A 6.7 kg lithium pack for a drone needs a lid by which it is both lifted and hung. Datum: the pack's centre, z from its underside, y toward the plug, in mm.

1. The lid closes a 1 mm sheet shell, 118 by 176 mm outside with 12 mm bevelled corners, whose top edge is at z 268. M3 screws enter through the bevels at z 259.
2. An electronics block, 92 by 144 mm, rises to z 280 inside. Its plug's neck, 50 mm wide, leaves forward at z 269 to 283.
3. Posts beside the pack carry it at z 268, y 12, from 61 mm either side outward. Stops stand ahead of y 38. A catch closes over at z 273.4.
4. A carrying grip, a straight channel 26 mm wide and open below, screws on at (0, ±66) with 4.2 mm thread-forming screws; fingers need room below it.
5. A 12 mm button comes up at (38, 60).
6. Corner guards need M3 threads on the bevels at z 290, and a rear rest an M4 screw at z 281.
7. Lifting jerks reach 200 N. The material must not feed a fire.
8. 10,000 a year.

Next to lithium cells the flame rating comes first, so I mould the lid in PC-ABS V0. The roof is 3 mm thick at z 308, and a skirt of about 2 mm reaches 18 mm down inside the shell, where the bevel screws catch it.

Two ledges carry the pack. Each stands 6 mm out, is 5 mm high and runs from y −14 to 38, so it covers the posts and ends at the stops. Its top at z 273 leaves 0.4 mm under the catch.

Below the grip I sink a well 54 by 108 mm and 18.4 mm deep. Its underside is at z 287, 7 mm above the electronics. The grip's screws go into round bosses beyond the ends of the well, and a 200 N jerk puts 100 N on each.

Flat on the roof, the grip would keep the hand out: beside it only (54 − 26) / 2 = 14 mm would stay open, and a large finger is about 20 mm thick, more in a glove. So both bosses rise 20 mm above the roof, 10 mm across where they leave it and with their 12 mm deep pilot holes starting at the top. That leaves 38 mm below the grip and √(14² + 20²) = 24 mm between its edge and the well's rim. Each boss also has a 4 mm core from below, ending 3 mm short of the pilot hole: it keeps the walls near 3 mm, where a solid boss would set with voids. A sideways pull of 100 N on each then bends it at the roof with 100 × 20 / 96 = 21 MPa, and PC-ABS yields at about 50 MPa. The 3 mm roof alone would bend round the boss with about 2000 / (5 × 3²) = 44 MPa, too near to that. So a rib runs crosswise under the roof through each boss, 56 mm long, 14 mm deep with the roof and 1.5 mm thick at its lower edge. Each side of it takes half the moment, with 1000 / (1.5 × 14² / 6) = 20 MPa.

The bevels are thicker than the walls and take heat-set M3 inserts, since the guards and the shell come off for repair. The skirt is cut away at the front for the plug's neck.

The part in CadQuery (millimetres):

```python
"""Battery lid."""

import math
import cadquery as cq

DRAFT = 1.0
CLEAR = {3: 3.4, 4: 4.5, 5: 5.5, 6: 6.6, 8: 9.0}  # ISO 273 medium clearance holes
PILOT = {2.9: 2.3, 3.5: 2.8, 4.2: 3.3}  # holes for thread-forming screws
INSERT_HOLE = 4
POINT = 0.3  # height of a drill's point, in diameters
UP = cq.Vector(0, 0, 1)
FORE = cq.Vector(0, 1, 0)
BOTH = (1, -1)


def tan(degrees):
    return math.tan(math.radians(degrees))


def rect(u0, u1, v0, v1, radius=0):
    return [(u0, v0, radius), (u1, v0, radius), (u1, v1, radius), (u0, v1, radius)]


def octagon(u0, u1, v0, v1, bevel, radius=0):
    return [(u, v, radius) for u, v in ((u0 + bevel, v0), (u1 - bevel, v0), (u1, v0 + bevel), (u1, v1 - bevel),
                                        (u1 - bevel, v1), (u0 + bevel, v1), (u0, v1 - bevel), (u0, v0 + bevel))]


def grid(u, v):
    return [(a * u, b * v) for a in BOTH for b in BOTH]


def outline(corners, height, inset=0):
    """A wire through convex corners (u, v, radius), counter-clockwise, drawn in all round by inset."""
    points = [cq.Vector(u, v, height) for u, v, _ in corners]
    bends = []
    for k, point in enumerate(points):
        come = (point - points[k - 1]).normalized()
        go = (points[(k + 1) % len(points)] - point).normalized()
        turn = math.acos(come.dot(go))
        point = point + UP.cross(come + go) * (inset / (1 + come.dot(go)))
        radius = corners[k][2]
        reach = max(radius - inset, 0.5) * math.tan(turn / 2) if radius else 0
        bends.append((point - come * reach, point + go * reach, come, reach))
    edges = []
    for k, (start, end, come, reach) in enumerate(bends):
        edges.append(cq.Edge.makeLine(bends[k - 1][1], start))
        if reach:
            edges.append(cq.Edge.makeTangentArc(start, come, end))
    return cq.Wire.assembleEdges(edges)


def pad(corners, start, end, inset=0, draft=DRAFT, edge=0):
    """An extrusion that narrows by its draft from start to end, where it may have a chamfered edge."""
    depth = abs(end - start) - edge
    levels = [(start, inset), (start + math.copysign(depth, end - start), inset + depth * tan(draft))]
    if edge:
        levels.append((end, levels[1][1] + edge))
    wires = [outline(corners, height, drawn_in) for height, drawn_in in levels]
    return cq.Workplane(obj=cq.Solid.makeLoft(wires, True))


def boss(places, d, start, end, draft=DRAFT):
    """Round bosses or cored holes, d across at start and narrower by the draft at end."""
    height = abs(end - start)
    cone = cq.Solid.makeCone(d / 2, d / 2 - height * tan(draft), height,
                             cq.Vector(0, 0, start), cq.Vector(0, 0, math.copysign(1, end - start)))
    return cq.Workplane("XY").pushPoints(places).eachpoint(lambda place: cone.moved(place))


def drill(at, along, d, depth):
    """A drilled hole with its point, along a level direction."""
    r = d / 2
    return (
        cq.Workplane(cq.Plane(origin=at, xDir=UP, normal=UP.cross(along)))
        .polyline([(0, 0), (r, 0), (r, depth), (0, depth + POINT * d)])
        .close()
        .revolve(360, (0, 0), (0, 1))
    )


SHELL_X, SHELL_Y, SHELL_BEVEL, SHELL_T, SHELL_Z, SHELL_BEND = 59, 88, 12, 1, (10, 268), 1.5
LEDGE_OUT, LEDGE_H, LEDGE_Y = 6, 5, (-14, 38)
PACK = octagon(-SHELL_X, SHELL_X, -SHELL_Y, SHELL_Y, SHELL_BEVEL, SHELL_BEND + SHELL_T)
PACK_ROOM = octagon(-SHELL_X, SHELL_X, -SHELL_Y, SHELL_Y, SHELL_BEVEL + 3, 6)  # the bevels are thicker, for the screws
LID_TOP = 308
LID_SKIRT = 250
PACK_WALL = 2.4
BEVELS = grid(SHELL_X - SHELL_BEVEL / 2, SHELL_Y - SHELL_BEVEL / 2)
LID_SCREW_Z = 259
HIGH_GUARD_Z = 290
GRIP_SCREWS, BUTTON_AT, REST_Z = [(0, 66), (0, -66)], (38, 60), 281
GRIP_Z = LID_TOP + 20  # the grip stands clear of the roof, so that a hand gets in
PACK_LID_HOLES = [*[((x, y, z), cq.Vector(-x / abs(x), -y / abs(y), 0), INSERT_HOLE, 7)
                    for x, y in BEVELS for z in (LID_SCREW_Z, HIGH_GUARD_Z)],
                  ((0, -SHELL_Y, REST_Z), FORE, CLEAR[4], 6)]
LID_WELL = rect(-27, 27, -54, 54, 8)

lid = (
    pad(PACK, SHELL_Z[1], LID_TOP, draft=0.6, edge=3)
    .union(pad(rect(-SHELL_X - LEDGE_OUT, SHELL_X + LEDGE_OUT, *LEDGE_Y, 2), SHELL_Z[1], SHELL_Z[1] + LEDGE_H))
    .union(pad(PACK, SHELL_Z[1], LID_SKIRT, inset=SHELL_T + 0.05, draft=0.6))
    .union(boss(GRIP_SCREWS, 10, LID_TOP, GRIP_Z))
)

room = (
    pad(PACK_ROOM, LID_SKIRT, LID_TOP - 3, inset=SHELL_T + PACK_WALL - 0.2, draft=0.6, edge=1.5)
    .union(pad(rect(-27, 27, SHELL_Y - 10, SHELL_Y + 5), LID_SKIRT, SHELL_Z[1] + 15, draft=3))  # the plug's neck passes here
    .cut(pad(LID_WELL, LID_TOP, LID_TOP - 21, inset=-2.6, draft=5))
)
for _, y in GRIP_SCREWS:  # ribs that brace the roof against a sideways pull
    room = room.cut(pad(rect(-28, 28, y - 1, y + 1), LID_TOP, LID_TOP - 14))
room = room.cut(boss(GRIP_SCREWS, 10, LID_TOP, LID_TOP - 14))

lid = (
    lid.cut(room)
    .cut(pad(LID_WELL, LID_TOP, LID_TOP - 18.4, draft=5))
    .cut(boss(GRIP_SCREWS, PILOT[4.2], GRIP_Z, GRIP_Z - 12, draft=0.5))
    .cut(boss(GRIP_SCREWS, 4.2, LID_TOP - 14, GRIP_Z - 15, draft=0.5))  # cored from below, for even walls
    .cut(cq.Workplane("XY", origin=(*BUTTON_AT, LID_TOP - 4)).circle(12.4 / 2).extrude(4))
)
for at, along, d, depth in PACK_LID_HOLES:
    lid = lid.cut(drill(at, along, d, depth))

result = lid
```
